- Closes the ⌀80 cylinder of an air gripper and passes air on from the adapter beneath. 300 a year.
- Datum: adapter seat z = 0, gripper axis. The body's base is at z 7, with an O-ring seat, ⌀84, round its bore.
- Body's air holes, ⌀3: (-41.5, -19) and (-41.5, 19), breather (-30.3, -34.5). Line A must also open into the cylinder.
- Adapter's ducts, ⌀4.5, in a plain face: A at x -38 or -42, y -18; B at x -38 or -42, y 19; breather as above.
- Passing through, as (out, across) at an angle: six M4 screws, (44.4, ±22) at 60° and 300° and (44.4, ±7.5) at 180°; two 5 mm dowels that locate it, (47.5, 10) at 0° and 120°; two 8 mm switch grooves, (47.5, ±11) at 300°.
- M4 threads in the body at (46, 18) from the axis, on each of three arms, at 0°, 120° and 240°.
- The adapter is hollow beneath, ⌀71, centred at (6, 0). Round the hollow an O-ring in a groove of ⌀73 to 77 seals on the cap.
- 8 bar, also on the bench without the adapter. The piston lands on it with its ⌀44 hub and 0.8 x 4,772 = 3,820 N.

The air reaches out to the O-ring seat's ⌀84, so the load is 0.8 x 5,542 = 4,430 N, over a hollow that gives the middle no support. The cap is milled from 6061-T6 plate in two set-ups and anodised, with the body's outline.

It is 7 mm thick, plus a 2 mm spigot of 79.8 mm that backs the O-ring and stops the piston. The dowels locate it, so the spigot can be loose. A 58 mm dish, 5 mm deep, saves 36 g and leaves 4 mm. Even taken as a free plate 4 mm thick out to its screws, as on the bench, that sees 1.24 x 0.8 x 49.4² / 4² = 151 MPa, a little over half of yield. The piston lands over the dish. The cap bends away from the middle of its hub, so the 3,820 N come in round the hub's rim, and the same plate sees 6 / 4² x 3,820 / 2π x (0.65 ln(49.4 / 22) + 0.175 (1 - 22² / 49.4²)) = 152 MPa.

Three sunk M4 screws hold it on the bench with 1,480 N each. On the adapter the mounting screws clamp it as well. Under port A one 16 mm O-ring seat takes in two 3 mm holes, one to the body and one straight into the cylinder. The seats are wide enough for either duct position, so one cap fits both sides of the adapter.

The model, in OpenSCAD:

```openscad
// Cylinder cap.

$fn = 96;
EPS = 0.01;

CLEARANCE = 4.5; // M4
GLAND = 1.15;
GLAND_ROOM = 4;
DOWEL_ROOM = 0.1;
ARMS = [0, 120, 240];
LABEL_SIDE = 60;
PORT_SIDE = 180;
SENSOR_SIDE = 300;
FLANKS = [LABEL_SIDE, PORT_SIDE, SENSOR_SIDE];
CAP_T = 7;
FLANK_R = 49.5;
BASE_FLANK = 54;
BASE_R = 52;
ARM_W = 41;
FLUTE_D = 9.5; // notch in the end of each arm
FLUTE_R = 51;
SENSOR_D = 8;
SENSOR_AT = [47.5, 11];
BORE = 80;
CAP_SPIGOT = 2; // the dowels locate the cap; its spigot backs the O-ring and stops the piston
CAP_PLAY = 0.2;
CAP_DISH_D = 58;
CAP_DISH = 5;
CAP_CHAMFER = 0.3;
PASSAGE_D = 3; // from the face ports up to the body's air holes
PASSAGE_AT = [41.5, 19];
PASSAGE_SEAT = 5.6;
PASSAGE_GLAND = 0.8;
BREATHER_AT = [45, -9]; // from the body's breather hole down through the cap, on the third arm
BREATHER_RING = 5;
FACE_B_RING = 8;
FACE_B_AT = [40, -19];
FACE_A_RING = 12; // face port A also opens straight into the cylinder
FACE_A_AT = [38, 18];
INLET_AT = [34, 16];
MOUNT_R = 44.4; // two M4 screws on each flank, through body and cap into the adapter
MOUNT_ACROSS = [22, 7.5, 22];
CAP_SCREW_AT = [46, 18];
CAP_SINK_D = 7.5;
CAP_SINK = 4.3;
DOWEL_D = 5;
DOWEL_AT = [47.5, 10];

// A place [along, across] on the arm or flank at that angle, as x and y.
function turned(place, angle) = [
    place[0] * cos(angle) - place[1] * sin(angle),
    place[0] * sin(angle) + place[1] * cos(angle)
];

function both(place) = [place, [place[0], -place[1]]];

// Children at each of these places on the arms or flanks at these angles.
module at(places, angles) {
    for (angle = angles, place = places)
        rotate(angle) translate(place) children();
}

// A hole up from the underside.
module hole_under(d, depth) {
    translate([0, 0, -EPS]) cylinder(d = d, h = depth + EPS);
}

// A hole down from the top of the plate.
module hole_above(d, depth) {
    translate([0, 0, CAP_T - depth]) cylinder(d = d, h = depth + EPS);
}

module hole_through(d) {
    hole_under(d, CAP_T + CAP_SPIGOT + EPS);
}

module base_outline() {
    corner = turned([FLANK_R, -BASE_FLANK / 2], LABEL_SIDE);
    half_arm = [
        [corner[0], -corner[1]],
        [BASE_R, -ARM_W / 2],
        [BASE_R, ARM_W / 2],
        corner
    ];
    difference() {
        polygon([for (angle = ARMS, p = half_arm) turned(p, angle)]);
        for (angle = ARMS)
            rotate(angle) hull() {
                translate([FLUTE_R, 0]) circle(d = FLUTE_D);
                translate([FLUTE_R + FLUTE_D, 0]) circle(d = FLUTE_D);
            }
    }
}

module spigot() {
    r = (BORE - CAP_PLAY) / 2;
    h = CAP_T + CAP_SPIGOT;
    rotate_extrude($fn = 192)
        polygon([[0, 0], [r, 0], [r, h - CAP_CHAMFER], [r - CAP_CHAMFER, h], [0, h]]);
}

module cap() {
    difference() {
        union() {
            linear_extrude(CAP_T) base_outline();
            spigot();
        }
        hole_under(CAP_DISH_D, CAP_DISH, $fn = 192);
        at(both(SENSOR_AT), [SENSOR_SIDE]) hole_through(SENSOR_D);
        for (i = [0 : 2])
            at(both([MOUNT_R, MOUNT_ACROSS[i]]), [FLANKS[i]]) hole_through(CLEARANCE);
        at([DOWEL_AT], [ARMS[0], ARMS[1]]) hole_through(DOWEL_D + DOWEL_ROOM);
        at([CAP_SCREW_AT], ARMS) {
            hole_through(CLEARANCE);
            hole_under(CAP_SINK_D, CAP_SINK);
        }
        at(both(PASSAGE_AT), [PORT_SIDE]) {
            hole_through(PASSAGE_D);
            hole_above(PASSAGE_SEAT, PASSAGE_GLAND);
        }
        at([INLET_AT], [PORT_SIDE]) hole_through(PASSAGE_D);
        at([FACE_A_AT], [PORT_SIDE]) hole_under(FACE_A_RING + GLAND_ROOM, GLAND);
        at([FACE_B_AT], [PORT_SIDE]) hole_under(FACE_B_RING + GLAND_ROOM, GLAND);
        at([BREATHER_AT], [ARMS[2]]) {
            hole_through(PASSAGE_D);
            hole_above(PASSAGE_SEAT, PASSAGE_GLAND);
            hole_under(BREATHER_RING + GLAND_ROOM, GLAND);
        }
    }
}

cap();
```
